A lever that closes under a truss tube when a hand-tightened bolt pulls its tail. Datum: its pivot; x runs down, y away from the tube.

- Pivot: 5.9 mm pin across a 15 mm slot between two cheeks, 30 mm over all, which stand up to y = 7.
- Tube: 40 to 60 mm, seated in a hook above. A 50 mm tube has its centre at (3.6, -42.6). Less than half of the tube may stay free toward the mouth.
- Open, the lever must let a 60 mm tube pass.
- Bolt: M8, swinging on a pin at (37, 0). On 50 mm tube it leans 15° from y, toward the pivot, and pulls 1560 N. It must not slip slack when knocked.
- On the bolt: a 21 mm thrust washer behind the tail, and a 19 mm washer with a light spring inside it, which must be free to tilt.
- Some rain; 20,000 needed a year.

The bolt pulls 35.7 mm from the pivot and the tube pushes back 42 mm from it, so the nose must press with about 1330 N. I take extruded 6061-T6, sawn to 30 mm, milled and powder coated.

The nose is thinned to 14.4 mm for the slot, with 0.3 mm a side for the coats. At its root it is 7.5 mm deep and sees about 180 MPa, against 240 at yield. The gripping face is hollow, of 36 mm radius, so it reaches round the tube; eight grooves, 0.2 mm deep, give it bite.

Beyond the cheeks the tail keeps its full 30 mm. A slot 9 mm wide lets the bolt shift as both swing. The thrust washer's 22.5 mm spot face is cut square to the bolt on 50 mm tube, so a knock finds no slope to slide it down. The inside of the tail is an arc, on which the spring's washer can settle at any angle.

CAD program (CadQuery, mm):

```python
"""Jaw."""

import math

import cadquery as cq

WIDTH, EDGE_R = 30, 0.4
PIN_HOLE = 6
SLOT_WIDTH = 15
GRIP_PITCH, GRIP_GROOVE = 1.4, (0.5, 0.2)
JAW_ROWS = [((40.9, -22.7), 8, *GRIP_GROOVE)]  # the lands between them bite on every tube from 40 to 60 mm
NOSE_WIDTH = SLOT_WIDTH - 0.6
BACK_R = 70  # the tail's back
BELLY_R = 75.5
GRIP_R = 36
JAW_CORNERS = [
    (8, -5.2, 20, 0), (-7.9, -9.5, 7, BACK_R),  # heel
    (22.3, 53.1, 4, 0), (27.5, 46.4, 4, -BELLY_R), (4.1, 11.6, 9.5, 0),  # tail
    (40, -11, 25, 0), (50.3, -27.4, 2.3, 0), (45.2, -30.1, 2.3, -GRIP_R), (26, -11.1, 25, 0),  # nose
]
SHOULDER_AT, SHOULDER_ANGLE = 15.7, 20  # the step from nose to tail: distance from the pin, slant
TAIL_ANGLE, SPOT_AT, SPOT_FLOOR, SPOT_D = 39, 35.7, 25.7, 22.5
TAIL_SLOT_WIDTH, TAIL_SLOT_FROM, TAIL_SLOT_TO = 9, 18, 39.9


def polar(length, angle):
    return cq.Vector(length * math.cos(math.radians(angle)), length * math.sin(math.radians(angle)), 0)


SPOT = cq.Plane(
    polar(SPOT_FLOOR, TAIL_ANGLE + 90), polar(1, TAIL_ANGLE), polar(1, TAIL_ANGLE + 90)
)  # the spot face's floor


def profile(corners):
    """A face through corners (x, y, corner radius, radius of the next edge or 0)."""
    path = cq.Workplane("XY").moveTo(*corners[0][:2])
    for start, end in zip(corners, corners[1:] + corners[:1]):
        if start[3]:
            path = path.radiusArc(end[:2], start[3])
        else:
            path = path.lineTo(*end[:2])
    face = cq.Face.makeFromWires(path.close().val())
    for x, y, radius, _ in corners:
        if radius:
            corner = min(face.Vertices(), key=lambda v: math.hypot(v.X - x, v.Y - y))
            face = face.fillet2D(radius, [corner])
    return face


def plate(face, width):
    """A profile extruded to a width, centred on the XY plane."""
    return (
        cq.Workplane("XY")
        .add(face.outerWire())
        .toPending()
        .extrude(width)
        .translate((0, 0, -width / 2))
    )


def grip_grooves(face, rows):
    """Rows of fine grooves along the rim of a profile."""
    rim = next(e for e in face.Edges() if e.geomType() == "CIRCLE" and abs(e.radius() - GRIP_R) < 1e-4)
    centre = rim.arcCenter()
    step = math.degrees(GRIP_PITCH / GRIP_R)
    grooves = cq.Workplane("XY", origin=(centre.x, centre.y, -WIDTH / 2))
    for (x, y), count, radius, depth in rows:
        middle = math.degrees(math.atan2(y - centre.y, x - centre.x))
        grooves = grooves.polarArray(
            GRIP_R - (radius - depth), middle - (count - 1) / 2 * step, step, count, fill=False
        ).circle(radius)
    return grooves.extrude(WIDTH)


outline = profile(JAW_CORNERS)
across = polar(1, SHOULDER_ANGLE + 90)
beyond_shoulder = (
    cq.Workplane(cq.Plane(across * SHOULDER_AT, polar(1, SHOULDER_ANGLE), across))
    .rect(6 * WIDTH, 2 * WIDTH)
    .extrude(3 * WIDTH)
)
pin_hole = cq.Workplane("XY", origin=(0, 0, -WIDTH / 2)).circle(PIN_HOLE / 2).extrude(WIDTH)
spot_face = cq.Workplane(SPOT).center(SPOT_AT, 0).circle(SPOT_D / 2).extrude(SPOT_D)
tail_slot = (
    cq.Workplane(SPOT)
    .center((TAIL_SLOT_FROM + TAIL_SLOT_TO) / 2, 0)
    .slot2D(TAIL_SLOT_TO - TAIL_SLOT_FROM, TAIL_SLOT_WIDTH)
    .extrude(-SPOT_FLOOR)
)

jaw = (
    plate(outline, WIDTH)
    .faces("|Z")
    .edges()
    .fillet(EDGE_R)
    .intersect(beyond_shoulder)
    .union(plate(outline, NOSE_WIDTH))
    .cut(grip_grooves(outline, JAW_ROWS))
    .cut(pin_hole)
    .cut(spot_face)
    .cut(tail_slot)
)

result = jaw
```
